- Job: closes the fixed pedestal of a painting robot and carries its turning upper part. 50 a year.
- Datum: the vertical turning axis; +x to the rear.
- Above: a slewing ring, 486 mm outside, with twelve M10 screws on a 453 mm circle, the first 15° from +x. Its inner ring has 84 internal teeth, module 4.
- Below: a drive unit centred at x = -126, with a 70 mm pilot and four M8 screws at ±23 (x) and ±39.8 (y) from its centre. Its pinion meshes with the ring; the intended gear play is 0.12 mm.
- Below: a welded steel drum, 460 mm outside, 10 mm wall, open for 56° toward the rear.
- Two 30 mm stop posts at radius 130, ±142.4° from +x.
- Around: a guard of 540 mm inside diameter, with twelve M5 screws, the first also at 15°.
- On the axis: a 32 mm cable bundle that twists. An M5 screw at (100, 95) holds a cable bar.
- Load: 210 kg, 0.42 kN m overturning at rest, 490 N m about the axis from the drive. At an end stop, 165 J in 8 mm of buffer squeeze push a post with up to 2 x 165 / 0.008 = 41 kN, which is 5.4 kN m about the axis.

The distance between pinion and ring matters most: 0.1 mm of error changes the gear play by 0.07 mm (2 x tan 20°). Welding to the drum would spoil any seat cut before it.

So the plate is laser-cut from 20 mm S235 and welded. Then the ring's recess and the drive's 70 mm bore are machined in one set-up. The recess is 2 mm deep and 486.12 mm across, which centres the ring with 0.12 mm of play. Four plain holes take the fixture's screws.

Under the recess 18 mm remain, tapped through for M10 before welding; the screws reach 15 mm deep. Ten of these holes end on the drum's wall and reach 1.5 mm past its outside. The outside weld therefore stops 10 mm short of each, or it would run into the threads. At rest, overturning adds only 4 x 420 / (12 x 0.453) = 310 N to a screw.

The disc is 539.6 mm across, so the guard lies against its edge, where the M5 threads are. A 100 mm hole gives the cables room to twist. The posts stand in 30.4 mm through holes and end 4 mm above the underside. Weld fills those 4 mm, because an end stop bends a post at the plate with 41 kN x 20 mm = 0.82 kN m, and the buffer round it leaves no room for a weld on top. Each post is held against the side of its hole toward which the end stop pushes it while it is welded. Loose in its 0.4 mm of play, it would load the weld alone with 41 kN x 36 mm = 1.5 kN m, which is 560 MPa on the post's end. Leaning on the hole's upper edge, it pushes the weld sideways with about 0.82 kN m / 18 mm = 46 kN, which is 120 MPa on the 382 mm² of the hole's wall that the weld holds.

The model, in CadQuery:

```python
"""Top plate. The slewing ring's recess and the drive's bore are cut in one set-up after welding, which fixes the gears' distance."""

import math
import cadquery as cq

WAIST_RANGE = 120
OVERRUN = 2
RING_PLAY = 0.12
PITCH = {3: 0.5, 4: 0.7, 5: 0.8, 6: 1, 8: 1.25, 10: 1.5, 12: 1.75, 16: 2, 20: 2.5}
CLEAR = {3: 3.4, 4: 4.5, 5: 5.5, 6: 6.6, 8: 9, 10: 11, 12: 13.5, 20: 22}
TOP_T = 20
GUARD_R = 272
GUARD_T = 2
RING_D = 486
RING_SEAT = 2
SEAT_BORE = 382
RING_BOLTS = 226.5
WAIST_MODULE = 4
RING_TEETH = 84
PINION_TEETH = 21
WAIST_PORTS = 90
WAIST_X = -WAIST_MODULE * (RING_TEETH - PINION_TEETH) / 2
WAIST_STOP_R, WAIST_PIN_D, WAIST_BUFFER = 130, 36, (30, 56, 40)  # 165 J in 8 of squeeze bend pin and post with 285 and 310 MPa
FIXTURE_HOLES = [(x, y) for x in (-50, 50) for y in (-85, 85)]
PEDESTAL_LACING = (100, 95)
LARGE = dict(pilot=(70, 14), mount=(46, 8, 30))


def polar(r, angle, centre=(0, 0)):
    return centre[0] + r * math.cos(math.radians(angle)), centre[1] + r * math.sin(math.radians(angle))


def asin(ratio):
    return math.degrees(math.asin(ratio))


def mount_seats(u, ports=0, centre=(0, 0)):
    """A drive unit's four screws. The large one's lie in a rectangle, which keeps the waist's out from under the slewing ring."""
    r, _, angle = u["mount"]
    return [polar(r, ports + a, centre) for a in (angle, 180 - angle, 180 + angle, -angle)]


def tap(plane, m, depth):
    """Blind thread, with the core hole three pitches deeper."""
    thread = cq.Workplane(plane).circle(m / 2).extrude(-depth)
    core = cq.Workplane(plane).circle((m - PITCH[m]) / 2).extrude(-(depth + 3 * PITCH[m]))
    return thread.union(core)


WAIST_BUFFERS = [polar(WAIST_STOP_R, side * (WAIST_RANGE + OVERRUN + 2 * asin((WAIST_BUFFER[1] + WAIST_PIN_D) / 4 / WAIST_STOP_R))) for side in (-1, 1)]

plate = (
    cq.Workplane("XY")
    .circle(GUARD_R - GUARD_T - 0.2)
    .circle(50)
    .extrude(TOP_T)
    .faces(">Z")
    .workplane(origin=(0, 0, 0))
    .circle((RING_D + RING_PLAY) / 2)
    .circle(SEAT_BORE / 2)
    .cutBlind(-RING_SEAT)
    .pushPoints([(WAIST_X, 0)])
    .hole(LARGE["pilot"][0])
    .pushPoints(mount_seats(LARGE, WAIST_PORTS, (WAIST_X, 0)))
    .hole(CLEAR[LARGE["mount"][1]])
    .pushPoints([polar(RING_BOLTS, 15 + 30 * k) for k in range(12)])
    .hole(10)
    .pushPoints(WAIST_BUFFERS)
    .hole(WAIST_BUFFER[0] + 0.4)
    .pushPoints([PEDESTAL_LACING])
    .hole(CLEAR[5])
    .pushPoints(FIXTURE_HOLES)
    .hole(CLEAR[6])
)

guard_tap = tap(cq.Plane.named("YZ", origin=(GUARD_R - GUARD_T, 0, TOP_T / 2)), 5, 12)
for angle in range(15, 360, 30):
    plate = plate.cut(guard_tap.rotate((0, 0, 0), (0, 0, 1), angle))

result = plate
```
